- Job: close the front of a hydraulic cylinder, guide its rod, and carry the whole actuator under a machine's platen.
- Datum: centre of the inner face; depths run outward.
- Platen: 115 mm bore, eight M12 screws on a 146 mm circle. They share 100 kN, push and pull.
- Barrel: 119.95 mm spigot, 34.8 mm long, with a 4 mm dowel in its shoulder 64 mm below the axis.
- Piston stops at depth 35 mm. Its 80 mm cushion step needs 0.05 mm of gap all round.
- Rod 69.9 mm, liner 76 x 25 mm, pressure seal, U-cup 78 x 5.5 mm, retainer 106 x 7 mm with six M5 screws on a 92 mm circle.
- Drain line, from between pressure seal and U-cup: M10 x 1 hollow screw in the far side, at depth 85.5 mm, level with the axis.
- Nameplate 66 x 54 mm on the near side, held by four 2 mm pins; its middle is at depth 51.5 mm, 4.5 mm below the axis.
- Four M16 tie bolts on a 128 mm square enter the inner face by 24 mm, 70 kN each.
- Manifold foot, 85 mm above the axis: oil port at depth 13 mm, 6 mm to the near side; two M8 screws at depth 18 mm, ±29 mm.
- Oil at 21 MPa must reach the chamber beyond the spigot, and air must get out.
- 150 a year.

The oil port stands over the barrel's spigot, but the oil has to enter beyond it. That decides the drillings. A 14.5 mm gallery runs lengthwise 71 mm above the axis, leaving 4 mm of steel over the spigot seat. A cross-drilling from below joins it to the cushion recess at depth 45.5 mm.

- **Making:** C45 block, milled and drilled, with the round seats bored on the lathe. No die or pattern is needed.
- **Mounting face:** a turned pilot, 114.95 mm and 5 mm long, centres the cap in the platen. Each M12 screw takes 12.5 kN. The holes start at 22.5°, which leaves room between the top two for the gallery's plug; the plug stops 1 mm under the face.
- **Recess:** 80.1 mm to H7, because the cushion depends on its gap.
- **Air:** under the platen the rod points up, and air collects at the gallery's outer end. A small plugged hole in the top face meets the gallery just short of there; about 1 cm³ of air stays between it and the gallery's plug. That misses the need: the hole must move 5 mm outward, to depth 75 mm, which leaves about 0.1 cm³. The cross-drilling's lower end traps another 1.4 cm³ behind the liner; ease that drilling's plug while the cylinder fills, to let it out.

The model, in FreeCAD:

```python
"""Front cap."""

import math
import FreeCAD as App
import Part
from FreeCAD import Vector

ROD_D = 69.9
CAP, CAP_L, CAP_EDGE = 170, 97, 1.5
CAP_GAP = 140
SPIGOT_D = 120
FIT = 0.05  # play of spigots and slip fits, off the shaft
STEP_D = 80
STEP_PLAY = 0.1
FRONT_FLOOR = 35  # depth of the piston's stop face in the front cap
TIE_SQUARE = 128
DOWEL_R = 64
BARREL_DOWEL = (4, 12, 7)
RECESS_D, RECESS_L = STEP_D + STEP_PLAY, 13
PORT_AT = 10.5
BEARING_D = 76
BEARING_L = 25
LAND_D = 70.4
SEAL_AT, SEAL_W, SEAL_D = 40, 5.8, 82
DRAIN_AT, DRAIN_W, DRAIN_D = 49, 3, 76
CUP_L, CUP_D = 5.5, 78
SEAT_AT = 60
RETAINER_D = 106
RETAINER_PCD = 92
PILOT_D, PILOT_L, MOUNT_PCD = 115, 5, 146  # mounting face of the front cap: a turned pilot and eight M12
GALLERY = 14.5  # 114 L/min at 11.5 m/s


class Plug:
    def __init__(self, m, pitch, length, key, collar, collar_l):
        self.m, self.pitch, self.length = m, pitch, length
        self.key, self.collar, self.collar_l = key, collar, collar_l


PRESSURE_PLUG = Plug(16, 1.5, 12, 8, 22, 5)
SMALL_PLUG = Plug(8, 1, 8, 4, 12, 4)
FRONT_PORT = (83, -6)
FOOT_SCREWS = [(88, -29), (88, 29)]
BANJO_IN = 8
VENT_X, VENT_Y = 140, 1
NAMEPLATE, NAMEPLATE_AT = (66, 54), (121.5, -4.5)
LABEL_INSET = 3.5
PITCH = {2.5: 0.45, 3: 0.5, 4: 0.7, 5: 0.8, 6: 1, 8: 1.25, 10: 1.5, 12: 1.75, 16: 2}
UP, DOWN, LEFT, RIGHT, NEAR, FAR = (0, 0, 1), (0, 0, -1), (-1, 0, 0), (1, 0, 0), (0, -1, 0), (0, 1, 0)


class Drilling:
    def __init__(self, at, way, d, depth, thread=None, seat=None, ream=None, angle=140):
        self.at, self.way, self.d, self.depth = at, way, d, depth
        self.thread, self.seat, self.ream, self.angle = thread, seat, ream, angle


def in_jig(*holes):
    """Holes from the drill press end in a twist drill's point."""
    return [Drilling(h.at, h.way, h.d, h.depth, h.thread, h.seat, h.ream, angle=118) for h in holes]


def tapped(at, way, m, engaged, pitch=None, depth=0, seat=None):
    """A hole for a thread that goes in by `engaged`: tapped 1.5 pitches further, and drilled 1.6 more."""
    pitch = pitch or PITCH[m]
    thread = math.ceil(2 * engaged + 3 * pitch) / 2
    return Drilling(at, way, round((m - pitch) * 20) / 20, max(depth, math.ceil(2 * thread + 3.2 * pitch) / 2), (m, pitch, thread), seat)


def gallery(at, way, depth, plug=PRESSURE_PLUG, proud=0):
    """An oil gallery at the tap drill's size of its plug, with a seat that sinks the collar as far as the next crossing allows."""
    sunk = plug.collar_l - proud
    return tapped(at, way, plug.m, sunk + plug.length, plug.pitch, depth, (plug.collar + 0.5, sunk) if sunk else None)


def dowel_hole(at, way, size):
    """Reamed to grip the dowel in a cap."""
    d, length, pressed = size
    depth = pressed + 1
    return Drilling(at, way, d - 0.2, depth + 0.5, ream=(d, depth))


def circle(diameter, count, start=0):
    return [(diameter / 2 * math.cos(a), diameter / 2 * math.sin(a)) for a in (math.radians(start + 360 * k / count) for k in range(count))]


def square(side):
    return [(u * side / 2, v * side / 2) for u in (-1, 1) for v in (-1, 1)]


def label_holes(size, at=(0, 0)):
    return [(at[0] + u * (size[0] / 2 - LABEL_INSET), at[1] + v * (size[1] / 2 - LABEL_INSET)) for u in (-1, 1) for v in (-1, 1)]


PORT_RING_SEAT = (20.5, 2)
RETAINER_SCREWS = circle(RETAINER_PCD, 6, 30)
FRONT_GALLERY_R = 71  # over the barrel's spigot


def cap_holes(floor):
    """What both caps have. Each cap's origin is the middle of its inner face."""
    drain = (floor + DRAIN_AT + DRAIN_W / 2, CAP / 2, 0)
    return {
        "retainer screws": in_jig(*(tapped((floor + SEAT_AT, y, z), LEFT, 5, 9) for y, z in RETAINER_SCREWS)),
        "barrel dowel": in_jig(dowel_hole((0, 0, -DOWEL_R), RIGHT, BARREL_DOWEL)),
        "drain port": [tapped(drain, NEAR, 10, BANJO_IN, 1)],
        "drain": [Drilling(drain, NEAR, 4, (CAP - DRAIN_D) / 2 + 0.5)],
        "manifold screws": [tapped((x - CAP_GAP / 2, y, CAP / 2), DOWN, 8, 12) for x, y in FOOT_SCREWS],
    }


FRONT_PORT_X = FRONT_PORT[0] - CAP_GAP / 2
FRONT_CAP_HOLES = cap_holes(FRONT_FLOOR) | {
    "tie bolts": in_jig(*(tapped((0, y, z), RIGHT, 16, 24) for y, z in square(TIE_SQUARE))),
    "mounting holes": [tapped((CAP_L, y, z), LEFT, 12, 18) for y, z in circle(MOUNT_PCD, 8, 22.5)],
    "cylinder port": [Drilling((FRONT_PORT_X, FRONT_PORT[1], CAP / 2), DOWN, GALLERY, CAP / 2 - FRONT_GALLERY_R, seat=PORT_RING_SEAT)],
    "galleries": [gallery((CAP_L, FRONT_PORT[1], FRONT_GALLERY_R), LEFT, CAP_L - FRONT_PORT_X, proud=-1),  # its plug stops under the mounting face
                  gallery((FRONT_FLOOR + PORT_AT, FRONT_PORT[1], -CAP / 2), UP, CAP / 2 + FRONT_GALLERY_R)],
    "air vent": [gallery((VENT_X - CAP_GAP / 2, VENT_Y, CAP / 2), DOWN, CAP / 2 - FRONT_GALLERY_R, SMALL_PLUG, 2.5)],
    "nameplate pins": [Drilling((x - CAP_GAP / 2, -CAP / 2, z), FAR, 2, 6) for x, z in label_holes(NAMEPLATE, NAMEPLATE_AT)],
}


def point(d, angle=140):
    """The height of a drill's point; drills over 25 mm have a flat end."""
    return d / 2 / math.tan(math.radians(angle / 2)) if d <= 25 and angle < 180 else 0


def every(table):
    return [h for holes in table.values() for h in holes]


def spin(points, at=(0, 0, 0), way=RIGHT, out=UP):
    """Revolves a half section of (diameter, height) points; the seam of its faces lies on the `out` side."""
    base, axis, radial = Vector(*at), Vector(*way), Vector(*out)
    corners = [base + radial * (d / 2) + axis * height for d, height in points]
    return Part.Face(Part.makePolygon(corners + corners[:1])).revolve(base, axis, 360)


def ring(inner, outer, start, width):
    return [(inner, start), (outer, start), (outer, start + width), (inner, start + width)]


def drill(shape, holes):
    """Cuts each hole with its point, thread, reamed length, and seat."""
    for h in holes:
        steps = [s for s in (h.seat, h.thread and (h.thread[0], h.thread[2]), h.ream, (h.d, h.depth)) if s]
        section = [(0, -1)]
        top = -1
        for d, depth in steps:
            section += [(d, top), (d, depth)]
            top = depth
        section.append((0, top + point(h.d, h.angle)))
        shape = shape.cut(spin(section, h.at, h.way, RIGHT if h.way in (UP, DOWN) else UP))
    return shape


def bevelled_box(length, width, height, corner, edge):
    """A block with all twelve edges chamfered, mitred at the corners."""
    box = Part.makeBox(length, width, height, corner)
    block = box
    for axis in (Vector(1, 0, 0), Vector(0, 1, 0), Vector(0, 0, 1)):
        along = [e for e in box.Edges if abs(e.Curve.Direction.dot(axis)) > 0.9]
        block = block.common(box.makeChamfer(edge, along))
    return block.removeSplitter()


def cap_bore(floor):
    """From the inner face outward: barrel spigot, cushion recess, bearing seat and land."""
    seat = floor + RECESS_L
    return [(SPIGOT_D + 2, 0), (SPIGOT_D, 3), (SPIGOT_D, floor), (RECESS_D + 1, floor), (RECESS_D, floor + 0.5), (RECESS_D, seat),
            (BEARING_D + 1, seat), (BEARING_D, seat + 0.5), (BEARING_D, seat + BEARING_L), (LAND_D, seat + BEARING_L), (LAND_D, floor + SEAT_AT - CUP_L)]


def cap_mouth(floor, end):
    """From the outer end inward: the retainer's seat and the pocket of the low-pressure seal."""
    seat = floor + SEAT_AT
    return [(RETAINER_D + 1, end), (RETAINER_D, end - 0.5), (RETAINER_D, seat), (CUP_D + 1, seat), (CUP_D, seat - 1), (CUP_D, seat - CUP_L), (LAND_D, seat - CUP_L)]


PILOT_SECTION = [(PILOT_D - FIT - 2, CAP_L + PILOT_L), (PILOT_D - FIT, CAP_L + PILOT_L - 1), (PILOT_D - FIT, CAP_L)]


def cap_grooves(floor):
    return [(SEAL_D, floor + SEAL_AT, SEAL_W), (DRAIN_D, floor + DRAIN_AT, DRAIN_W)]


floor = FRONT_FLOOR
holes = FRONT_CAP_HOLES

end = CAP_L + PILOT_L
cap = bevelled_box(CAP_L, CAP, CAP, Vector(0, -CAP / 2, -CAP / 2), CAP_EDGE)
cap = cap.fuse(spin([(0, end), *PILOT_SECTION, (0, CAP_L)])).removeSplitter()
through = [(0, 0), *cap_bore(floor), *cap_mouth(floor, end)[-2::-1], (0, end)]
cap = cap.cut(spin(through))
for groove in cap_grooves(floor):
    cap = cap.cut(spin(ring(ROD_D, *groove), out=FAR))
cap = drill(cap, every(holes))

result = cap.removeSplitter()
Part.show(result)
```
